A heated drum hangs on a driven shaft in a sheet-metal cradle. This block holds the shaft's bearings and joins the gearbox to the cradle. Datum: rear face of the cradle's web, positive forwards to the drum.

- Web: 3 mm steel, hole 62.3 mm, and round it eight 6.6 mm screw holes, evenly spaced on a 104 mm circle.
- Two 6005 bearings (25 x 47 x 12): one from 53 to 65, one from -7 to 5. They are pressed on the shaft and slide into the block.
- Shaft seal, 47 mm outside, from 68.5 to 75.5.
- A disc turning with the shaft has its rear face at 80.
- Gearbox face at -12, with a 47 mm spigot 3 mm long and four M6 threads on a 104 mm circle.
- Load: 103 N acting 200 mm ahead of the front bearing, 52 N along the shaft, 13.5 N m of torque.
- Warm, dry, no service.
- 400 a year.

Everything here lies on one axis, and the bearings must line up. A turned block gives that; I use aluminium 6061-T6 because it is light and cuts fast.

The front bearing carries about 103 x 260 / 60 = 450 N, which is little. The block is 88 mm long and 62 mm in diameter, so it passes the web's hole and ends 4 mm short of the disc. Both ends are bored to 47.02 mm: in front for seal and bearing, behind for bearing and gearbox spigot. Between them the bore narrows to 40 mm. Its two shoulders face opposite ways, so the bearings hold the shaft in both directions.

A 118 x 12 mm flange lies between web and gearbox. On the 104 mm circle it has four clear holes for the gearbox screws and, between them, four M6 threads. The block can therefore be fixed to the web before the gearbox goes on.

CAD program (build123d, mm):

```python
"""Bearing block. z = 0 is its nose, and z runs back to the gearbox; the web's rear face, the brief's datum, is at z = 76.
CRADLE_D, DRUM_BACK, COLLAR_Y and BLOCK_Y count back from a plane 387 mm ahead of that face. The seats take the seal, two 6005 bearings and the gear's spigot."""

from build123d import *

BEARING = (25, 47, 12)  # 6005
HOUSING = BEARING[1] + 0.02
CRADLE_D = 387
DRUM_BACK = 275
DRUM_HUB_BOSS = (40, 30)
WASHER_T = 1
COLLAR_Y = DRUM_BACK + DRUM_HUB_BOSS[1] + 2 * WASHER_T
COLLAR = (30, 15)
BEARING_SPAN = 60
BLOCK_Y, BLOCK_D, BLOCK_FLANGE, BLOCK_WAIST, GEAR_PCD = 311, 62, (118, 12), 40, 104
BLOCK_L = CRADLE_D + BLOCK_FLANGE[1] - BLOCK_Y
BLOCK_SEATS = (COLLAR_Y + COLLAR[1] + BEARING[2] - BLOCK_Y, COLLAR_Y + COLLAR[1] + BEARING_SPAN - BLOCK_Y)


def circle_of(pcd, start=45):
    return [polar(pcd / 2, start + 90 * k) for k in range(4)]


def half_section(*corners):
    """Half section of a turned piece about z, from corners (diameter, z) or (diameter, z, chamfer)."""
    p, line = [Vector(c[0] / 2, 0, c[1]) for c in corners], []
    for k, c in enumerate(corners):
        line += [p[k] + (p[n % len(p)] - p[k]).normalized() * c[2] for n in (k - 1, k + 1)] if len(c) > 2 else [p[k]]
    return Face(Wire.make_polygon(line))


def punch(plane, depth, *groups):
    """Feature: round holes through plane, each group a diameter and its places."""
    with BuildSketch() as holes:
        for d, places in groups:
            with Locations(*places):
                Circle(d / 2)
    extrude(plane * holes.sketch, depth, both=True, mode=Mode.SUBTRACT)


BLOCK_SCREWS = circle_of(GEAR_PCD, 0)

(flange_d, flange_t), (front, rear), od = BLOCK_FLANGE, BLOCK_SEATS, HOUSING
with BuildPart() as block:
    revolve(half_section((od, 0, 0.8), (BLOCK_D, 0, 1), (BLOCK_D, BLOCK_L - flange_t), (flange_d, BLOCK_L - flange_t, 0.5), (flange_d, BLOCK_L, 0.5), (od, BLOCK_L, 0.8),
                         (od, rear), (BLOCK_WAIST, rear), (BLOCK_WAIST, front), (od, front)), Axis.Z)
    punch(Plane.XY.offset(BLOCK_L), flange_t, (6.6, circle_of(GEAR_PCD)), (6, BLOCK_SCREWS))

result = block.part
```
